This part holds the lift motor of a pipetting machine between two upright ribs. The datum is the vertical screw axis, at the height of the ribs' top faces; y points to the rear. The faces span x 86 to 98 on both sides and y -6 to 48, with M5 threads at x ±92, y 3 and 25; in front of them the ribs rise higher. The motor hangs below, with a 41.96 mm nose and M4 screws on a 47.14 mm square, and pushes up with 890 N. It must be able to shift slightly until its screw is aligned. A column plate stands at y -48 and the hood's sides at x ±98.5. A bridge descends to 24 mm above the datum, onto two 6 mm high buffers with M3 studs at x ±32, y -27. Cable bundles 7.5 mm thick run down at x ±68, y 2, and must stay put when the drive is pulled out rearward. Yearly need: 300.

The upward 890 N tries to lift the shelf off its ribs, so it has to be stiff across a 184 mm span. I mill it from 6061-T6, 16 mm thick; with the 6 mm buffers that leaves 2 mm under the bridge.

The most stressed section is beside the 42 mm bore, where 39.5 mm of width remains. Even with the whole load at the middle, 445 N × 92 mm gives about 24 MPa. The bore is cut from the side that the motor bears on, which keeps the screw square.

Four 5.5 mm holes let the shelf float on its M5 screws, and its front edge stops 0.5 mm short of the column. The cable ways are 26 mm slots, open to the front, so the shelf slides out rearward and leaves the bundles hanging. Blind M4 threads take the motor from below, and two M3 threads on top take the buffers.

CAD program (CadQuery, mm):

```python
"""Motor shelf."""

import cadquery as cq

SIDES = (-1, 1)


def corners(x, y):
    return [(i * x, j * y) for i in SIDES for j in SIDES]


SHEET = 1.5
HOOD_W = 200
INSIDE_X = HOOD_W / 2 - SHEET
HOOD_PLAY = 0.5  # between each cheek and the frame, for weld and coat
FRAME_X = INSIDE_X - HOOD_PLAY
FACE_Y, FACE_T = 75, 2
COLUMN_T = 12
COLUMN_FRONT = FACE_Y + FACE_T
COLUMN_BACK = COLUMN_FRONT + COLUMN_T
RIB_T = 12
RIB_BACK = 124
RIB_X = FRAME_X - RIB_T / 2
RAIL_SEAT = 1
LIFT_BLOCK_H = 16
LIFT_RAIL_Y = COLUMN_BACK - RAIL_SEAT
BRIDGE_Y = LIFT_RAIL_Y + LIFT_BLOCK_H
BRIDGE_T = 12
SCREW_Y = 137
SHELF_PLAY = 0.5  # the shelf floats until the nut, run down to it, has lined the screw up; it is then tightened from above
SHELF_T, SHELF_BACK, NOSE_D, WIREWAY_X, WIREWAY_Y, WIREWAY_D = 16, 171, 42, 68, 139, 26
NEMA23_HOLES = corners(47.14 / 2, 47.14 / 2)
NEMA23_FLANGE = 5
BUFFER_STUD = 5
PITCH = {3: 0.5, 4: 0.7}
CLEARANCE = {5: 5.5}

SHELF_SCREWS = [(s * RIB_X, y - SCREW_Y) for s in SIDES for y in (140, 162)]
LOW_BUFFERS = [(s * 32, BRIDGE_Y + BRIDGE_T / 2 - SCREW_Y) for s in SIDES]


def tapped_holes(mouth, d, reach, points):
    """Blind threads below the mouth plane: tapped 1.6 pitches past the tip and drilled as much again."""
    run_out = round(1.6 * PITCH[d], 1)
    depth = reach + run_out
    thread = mouth.pushPoints(points).circle(d / 2).extrude(-depth)
    drill = mouth.pushPoints(points).circle((d - PITCH[d]) / 2).extrude(-depth - run_out)
    return thread.union(drill)


waist, wing = WIREWAY_X - WIREWAY_D / 2, RIB_BACK + 8 - SCREW_Y
front, back = COLUMN_BACK + SHELF_PLAY - SCREW_Y, SHELF_BACK - SCREW_Y
wireway_y, wireway_out = WIREWAY_Y - SCREW_Y, WIREWAY_X + WIREWAY_D / 2
wireway_top = wireway_y + WIREWAY_D / 2
lead = 0.5

underside = cq.Workplane(cq.Plane(origin=(0, 0, 0), xDir=(1, 0, 0), normal=(0, 0, -1)))
top = cq.Workplane("XY", origin=(0, 0, SHELF_T))

result = (
    cq.Workplane("XY")
    .moveTo(-waist, front)
    .lineTo(waist, front)
    .lineTo(waist, wireway_y)
    .threePointArc((WIREWAY_X, wireway_top), (wireway_out, wireway_y))
    .lineTo(wireway_out, wing)
    .lineTo(FRAME_X, wing)
    .lineTo(FRAME_X, back)
    .lineTo(-FRAME_X, back)
    .lineTo(-FRAME_X, wing)
    .lineTo(-wireway_out, wing)
    .lineTo(-wireway_out, wireway_y)
    .threePointArc((-WIREWAY_X, wireway_top), (-waist, wireway_y))
    .close()
    .extrude(SHELF_T)
    # a through bore with a lead-in at both mouths
    .faces(">Z").workplane(origin=(0, 0, 0))
    .hole(NOSE_D)
    .edges(cq.selectors.RadiusNthSelector(-1))
    .chamfer(lead)
    .faces(">Z").workplane(origin=(0, 0, 0))
    .pushPoints(SHELF_SCREWS)
    .hole(CLEARANCE[5])
    .cut(tapped_holes(underside, 4, 12 - NEMA23_FLANGE, NEMA23_HOLES))  # NEMA 23 hole square
    .cut(tapped_holes(top, 3, BUFFER_STUD, LOW_BUFFERS))
)
```
